- Wheel of a small suction fan: 1,800 Pa near closed flow, up to 5 litres a second, at 16,000 rpm, clockwise seen from the inlet.
- Heights are from the housing's floor. The flat cover lies at 12 mm, with an inlet 32 mm across on the axis. The floor has an opening 30 mm across over the motor.
- The housing's wall comes within 32.5 mm of the axis at its nearest, and a lip 1.2 mm deep under the cover's edge within 31.5 mm.
- Motor shaft: 3 mm, knurled, ending at 8 mm. The rotor's top is at −1 mm, and its torque is 0.005 N m, 0.01 at most.
- Filtered air, warm from the motor, sometimes damp.
- It must not touch cover or floor at speed, and must run quietly enough for a home.
- 100,000 a year.

Pressure comes from rim speed. At 60 mm across the rim runs at π × 0.06 × 267 = 50 m/s, so ρu² is 3.0 kPa and 1,800 Pa is 60 % of it; that share is still to be tested.

Full flow asks more than the motor in the brief can hold. Slip and the blades' backward slope take about 14 m/s off the rim's 50, so the air leaves turning at 36 m/s, and 5 litres a second take 1.2 × 0.005 × 0.03 × 36 = 0.0065 N m. That is 30 % over the motor's steady 0.005. Blades that lean back far enough to stay within 0.005 would give up 23 % of the wheel's theoretical pressure at full flow. So the designer of the fan's drive is asked for a motor rated at 0.008 N m at 16,000 rpm, which leaves 23 % over the sum for the plate's drag. It is to keep the outside, the 3 mm knurled shaft and both heights in the brief, so that the hub and bore below suit it.

The stronger motor costs current. Full flow takes 0.0065 × 1,676 = 10.9 W at the shaft, or 14.5 W from the battery at an efficiency of 75 %. That is 2.0 A at 7.4 V, where 1.5 A are planned, and 2.4 A at 6 V when the battery is nearly flat. The main board's designer is asked for a fan plug, lead and switching transistor rated at 3 A. At full flow throughout, the cleaner takes 21.5 W instead of 18, and its running time falls from 1.6 hours to 1.3.

Nine blades curve backward from the inlet to the rim. The wheel has a back plate but no front shroud. The cover does that job across a gap of 0.6 mm, and the piece can then be moulded between two plain halves.

So small a gap needs stiffness. Plain nylon would dish more at this speed, so the material is PA6 with 30 % glass. The plate is 1.5 mm thick and runs 1 mm above the floor. The blades are 1.4 mm thick, with roots rounded by 0.7 mm where bending is greatest.

The hub grips 8.5 mm of shaft. Its bore is only 0.03 mm tight, because glass-filled nylon stretches little before it cracks; the knurl carries the torque. Balance is to be checked on moulded samples.

The part in CadQuery (millimetres):

```python
"""Impeller. The housing's floor is at z = 32, and the inlet is toward +z."""

import math
import cadquery as cq

DRAFT = 1
WALL = 2
ROOT = WALL / 4
FAN_SHAFT = 3
IMPELLER_D = 60
BLADES = 9
BLADE_T = 1.4
SCROLL_Z = 30
SCROLL_TOP = 44


def lean(height, degrees):
    return height * math.tan(math.radians(degrees))


def polar(r, angle):
    return r * math.cos(math.radians(angle)), r * math.sin(math.radians(angle))


back, r, bore = SCROLL_Z + WALL + 1, IMPELLER_D / 2, (FAN_SHAFT - 0.03) / 2  # glass-filled nylon takes only a light press on the knurled shaft
front = back + 1.5

impeller = (
    cq.Workplane("YZ")
    .polyline([(bore, back - 1.5), (4, back - 1.5), (4.05, back), (r + 1, back), (r + 1, front), (5.5, front), (3.6, back + 3.5), (3.2, back + 7), (bore, back + 7)])
    .close()
    .revolve(360, (0, 0), (0, 1))
)
impeller = impeller.edges("%CIRCLE").filter(lambda e: abs(e.radius() - 4.05) < 1e-4).fillet(ROOT)

# Each blade follows an arc, with round ends and drafted walls
start, middle, end = (cq.Vector(*polar(*p), front) for p in [(13, 0), (21, 42), (r - 0.8, 72)])
way = cq.Edge.makeThreePointArc(start, middle, end)
centre, way_r = way.arcCenter(), way.radius()
height = SCROLL_TOP - 0.6 - front
foot = BLADE_T / 2
tip = foot - lean(height, DRAFT)


def across(point):
    """An upright workplane across the blade, with x away from the arc's centre and y up."""
    out = point - centre
    return cq.Workplane(cq.Plane(origin=point, xDir=out, normal=out.cross(cq.Vector(0, 0, 1))))


half = [(0, 0), (foot, 0), (tip, height), (0, height)]
blade = (
    across(start)
    .polyline([(-foot, 0), (foot, 0), (tip, height), (-tip, height)])
    .close()
    .revolve(math.degrees(way.Length() / way_r), (-way_r, 0), (-way_r, 1))
    .union(across(start).polyline(half).close().revolve(180, (0, 0), (0, -1)))
    .union(across(end).polyline(half).close().revolve(180, (0, 0), (0, 1)))
)
for i in range(BLADES):
    impeller = impeller.union(blade.rotate((0, 0, 0), (0, 0, 1), i * 360 / BLADES))

# The blades' roots are rounded, and run out at the rim
impeller = (
    impeller.edges()
    .filter(lambda e: abs(e.Center().z - front) < 1e-4 and not e.IsClosed())
    .fillet(BLADE_T / 2)
)
impeller = impeller.intersect(
    cq.Workplane("XY", origin=(0, 0, SCROLL_Z)).circle(IMPELLER_D / 2).extrude(SCROLL_TOP - SCROLL_Z)
)

result = impeller
```
